Closes the battery bay in an amphibious toy's deck, keeps water out and the battery in. A child opens it without tools.

Datum: deck surface, centre of the bay's rear wall; y forward, z up; mm.
- Bay: 46.8 wide, y 0 to 72.
- Gasket round the bay and the front slot: 3 wide, 2 thick, standing 0.65 above the deck; outer edge x ±26.5, y −3.1 to 82.7.
- Rear slot: 17 wide, y −10.7 to −4.5; a wall along its rear edge ends at z −3.5.
- Front slot: 10 wide, y 76.5 to 79.4; a wall along its front edge ends at z −12.
- Both slots are free to z −20.
- Moulding mark, 0.5 high: (13, −6.7). Keep 6 off the switch (−20, 83.5) and aerial (22.5, 83).
- Battery: 160 g, top at z −1, y 13 to 69. Hold it at 30 g.
- Splashes, sand; 100,000 a year.

Hook in front, latch behind: the cover goes in nose first and clicks down. Both catch under the walls beside the slots with square shoulders and 0.7 mm of overlap, so a push from the battery does not cam them open.

The latch is a U. A stiff 2 mm leg goes down, and a 1.4 mm leaf comes back up to a thumb lip 5 mm above the deck. Moving the barb 0.7 mm over about 10 mm strains the leaf by 1.5 × 1.4 × 0.7 / 10² = 1.5 %, which ABS takes.

Two tabs stand 0.1 mm off the bay's rear wall, so the cover cannot slide back off its hook. The nose is bevelled underneath, to tilt out. Side rails stiffen the 2.4 mm plate over the gasket, and two ribs end 0.4 mm above the battery. A small recess clears the moulding mark. It is injection moulded, with a slide at each end for the shoulders.

The model, in CadQuery:

```python
"""Battery cover, drawn where it sits in the vehicle: the brief's datum lies at (0, -63, 155), with the axes the same way round."""

from math import cos, radians, sin, tan
import cadquery as cq

DRAFT = 0.7
DECK_Z = 155
POCKET_Y = (-63, 9)
POCKET_Z = 122
CATCH_Z = 143
CATCH_HALF = 4.5
CATCH_OUT = 7.4
CATCH_BARB = 0.9
LATCH_OUT, LATCH_ROOM, LATCH_HALF, LATCH_BARB, LATCH_DRAFT = 10.7, 6.2, 8, 0.8, 3.5  # the rear one is a U-shaped thumb latch
LATCH_FOOT, LATCH_Z, LATCH_TOP, LATCH_LEG, LATCH_LEAF, LATCH_BEND = 139.5, 151.5, 160, 2, 1.4, 0.8
PACK_SIZE = (45, 56, 32)


def both(half):
    """A closed outline from its right half."""
    return [*half[::-1], *[(-p[0], *p[1:]) for p in half if p[0]]]


def rectangle(x0, x1, y0, y1, r=0):
    return [(x0, y0, r), (x1, y0, r), (x1, y1, r), (x0, y1, r)]


def corners(points):
    """For each corner of an outline: its place, the ways to its neighbours, its inward mitre, its radius and whether it is convex."""
    spots = [cq.Vector(p[0], p[1]) for p in points]
    hand = 1 if sum(a.cross(b).z for a, b in zip(spots, spots[1:] + spots[:1])) > 0 else -1
    for k, p in enumerate(points):
        back, on = spots[k - 1] - spots[k], spots[(k + 1) % len(spots)] - spots[k]
        n1, n2 = (cq.Vector(-v.y, v.x).normalized() * hand for v in (back * -1, on))
        mitre = (n1 + n2) * (1 / (1 + n1.dot(n2)))
        yield spots[k], back, on, mitre, p[2] if len(p) > 2 else 0, on.cross(back).z * hand > 0


def inset(points, depth):
    return [((at + mitre * depth).x, (at + mitre * depth).y, r and max(r - depth * (1 if convex else -1), 0.4)) for at, _, _, mitre, r, convex in corners(points)]


def narrower(half, depth):
    return inset(both(half), depth)[len(half) - 1::-1]


def ring(points, z):
    """The outline as a wire at height z, its corners rounded."""
    lift = lambda v: cq.Vector(v.x, v.y, z)
    bends = []
    for at, back, on, _, r, _ in corners(points):
        if r:
            half = back.getAngle(on) / 2
            reach = min(r / tan(half), 0.48 * back.Length, 0.48 * on.Length)
            a, b = (at + v.normalized() * reach for v in (back, on))
            middle = at + (a + b - at * 2).normalized() * (reach * (1 - sin(half)) / cos(half))
            bends.append((lift(a), cq.Edge.makeThreePointArc(lift(a), lift(middle), lift(b)), lift(b)))
        else:
            bends.append((lift(at), None, lift(at)))
    return cq.Wire.assembleEdges([e for (_, bend, end), (start, _, _) in zip(bends, bends[1:] + bends[:1]) for e in (bend, cq.Edge.makeLine(end, start)) if e is not None])


def taper(points, z0, z1, draft=DRAFT):
    """The outline at z0, carried to z1 and drawn in by the draft (out, if that is negative)."""
    end = inset(points, abs(z1 - z0) * tan(radians(draft)))
    return cq.Workplane(obj=cq.Solid.makeLoft([ring(points, z0), ring(end, z1)], True))


def pin(at, z0, z1, d, draft):
    """A round of diameter d at z0 that grows by the draft toward z1."""
    high = abs(z1 - z0)
    return cq.Workplane(obj=cq.Solid.makeCone(d / 2, d / 2 + high * tan(radians(draft)), high, cq.Vector(*at, z0), cq.Vector(0, 0, z1 - z0)))


def across(profile, half=150):
    """The outline (y, z) carried across the vehicle."""
    bar = cq.Solid.extrudeLinear(ring(profile, -half), [], cq.Vector(0, 0, 2 * half))
    return cq.Workplane(obj=bar.moved(cq.Location(cq.Plane.named("YZ"))))


def over(line, z):
    """All that lies between a line (y, z) and the level z."""
    return across([*line, (line[-1][0], z), (line[0][0], z)])


def dome(levels):
    """A bowl from its open rim, past a knee, to its flat end, each (z, half outline)."""
    cages = [(z, both(half)) for z, half in levels]
    rings = []
    for k in range(7):
        t = k / 6
        blend = lambda values: sum(share * v for share, v in zip(((1 - t) ** 2, 2 * t * (1 - t), t * t), values))
        rings.append(ring([tuple(map(blend, zip(*same))) for same in zip(*(c[1] for c in cages))], blend([c[0] for c in cages])))
    return cq.Workplane(obj=cq.Solid.makeLoft(rings))


LATCH_Y, CATCH_Y = POCKET_Y[0] - LATCH_OUT, POCKET_Y[1] + CATCH_OUT
SHELL_GATE = (LATCH_HALF + 5, LATCH_Y + 4)
COVER_NOSE = [(CATCH_Y + 0.6, DECK_Z), (CATCH_Y + 5.6, DECK_Z + 0.6)]


def latch_notch(front):
    """The room round the latch's thumb tab, from behind the cover up to y = front."""
    return taper(rectangle(-LATCH_HALF - 1, LATCH_HALF + 1, LATCH_Y - 6, front), LATCH_FOOT, LATCH_TOP + 1, -DRAFT)


def latch_shapes():
    """The latch's outline, and the gap that parts it into a stiff leg and a leaf with a square barb and a lip for the thumb"""
    side = lambda points: across([(LATCH_Y + ahead, *rest) for ahead, *rest in points])
    back = lambda z: 0.1 + (DECK_Z - z) * tan(radians(2.5))
    front = lambda z: LATCH_ROOM - 0.2 - (DECK_Z - z) * tan(radians(DRAFT))
    shoulder, lip_z, floor, top, bend = LATCH_Z - 0.05, LATCH_TOP - 1.2, LATCH_FOOT + LATCH_LEG, LATCH_TOP + 1, LATCH_BEND + LATCH_LEAF
    outline = [(front(DECK_Z + 0.5), DECK_Z + 0.5), (front(LATCH_FOOT), LATCH_FOOT, bend), (back(LATCH_FOOT), LATCH_FOOT, bend), (back(LATCH_Z - 4), LATCH_Z - 4),
               (0.02 - LATCH_BARB, LATCH_Z - 0.8), (-LATCH_BARB, shoulder), (back(shoulder), shoulder), (back(lip_z - 0.3), lip_z - 0.3), (-LATCH_BARB, lip_z), (0.05 - LATCH_BARB, LATCH_TOP, 0.5),
               (LATCH_ROOM / 2, LATCH_TOP), (LATCH_ROOM / 2, DECK_Z + 0.5)]
    gap = [(back(top) + LATCH_LEAF, top), (back(floor) + LATCH_LEAF, floor, LATCH_BEND), (front(floor) - LATCH_LEG, floor, LATCH_BEND), (front(top) - LATCH_LEG, top)]
    plan = rectangle(-LATCH_HALF, LATCH_HALF, LATCH_Y - 5, POCKET_Y[0])
    body = taper(plan, DECK_Z, LATCH_FOOT - 1, LATCH_DRAFT).union(taper(plan, DECK_Z, top, 1))
    return side(outline).intersect(body), side(gap).intersect(latch_notch(POCKET_Y[0]))


rim = [(9.6, 21, 4.5), (13, 13.6, 2), (27.4, 13, 5.5), (28, -67, 6), (14, -74.5, 6)]
hook = [(-1.8, DECK_Z + 0.5), (-0.1, DECK_Z + 0.5), (-0.2, CATCH_Z - 0.05), (CATCH_BARB, CATCH_Z - 0.05), (CATCH_BARB - 0.02, CATCH_Z - 1.2), (-0.5, CATCH_Z - 4), (-1.6, CATCH_Z - 4)]
latch, gap = latch_shapes()

cover = dome([(DECK_Z, rim), (DECK_Z + 2.1, narrower(rim, 0.3)), (DECK_Z + 2.4, narrower(rim, 3))])
cover = cover.union(taper(both([(1, 9, 0.8), (4, -48, 3)]), DECK_Z + 2, DECK_Z + 3.2, 25))  # spine
for x in (-4.5, -1.5, 1.5, 4.5):  # thumb grip
    cover = cover.union(taper(rectangle(x - 0.9, x + 0.9, -65, -55, 0.8), DECK_Z + 2, DECK_Z + 3.2, 10))
for x in (-22, 22):  # side rails, which also keep it flat on the gasket
    rail = taper(rectangle(x - 1.4, x + 1.4, -65, 10), DECK_Z + 1.5, DECK_Z + 5, 6)
    cover = cover.union(rail.intersect(across([(-65, DECK_Z + 1.8), (-54, DECK_Z + 5), (-1, DECK_Z + 5), (10, DECK_Z + 1.8)])))
for x in (-14, 14):  # hold the pack down
    cover = cover.union(taper(rectangle(x - 0.7, x + 0.7, -45, 2), DECK_Z + 0.5, POCKET_Z + PACK_SIZE[2] + 0.4, 1))
cover = cover.cut(taper(rectangle(-11.5, 11.5, POCKET_Y[0] + 6, POCKET_Y[1] - 6, 3), DECK_Z, DECK_Z + 0.8, 20))  # cored out under the spine
for x in (-14, 14):  # stand against the bay's rear wall and keep the hook home
    cover = cover.union(taper(rectangle(x - 0.7, x + 0.7, POCKET_Y[0] + 0.1, POCKET_Y[0] + 4), DECK_Z + 0.5, DECK_Z - 3, 1))
cover = cover.cut(over(COVER_NOSE, DECK_Z - 1))  # the nose is bevelled underneath, so that the cover tilts off its hook
cover = cover.union(
    across([(CATCH_Y + ahead, z) for ahead, z in hook])
    .intersect(taper(rectangle(-CATCH_HALF, CATCH_HALF, CATCH_Y - 5, CATCH_Y + 5), DECK_Z + 1, CATCH_Z - 5))
)  # a square hook in front
cover = (
    cover
    .cut(latch_notch(LATCH_Y + LATCH_ROOM / 2))  # room for the latch
    .cut(pin(SHELL_GATE, DECK_Z + 0.6, DECK_Z - 1, 4, 10))  # and for the upper shell's gate mark
    .union(latch)
    .cut(gap)
)

result = cover
```
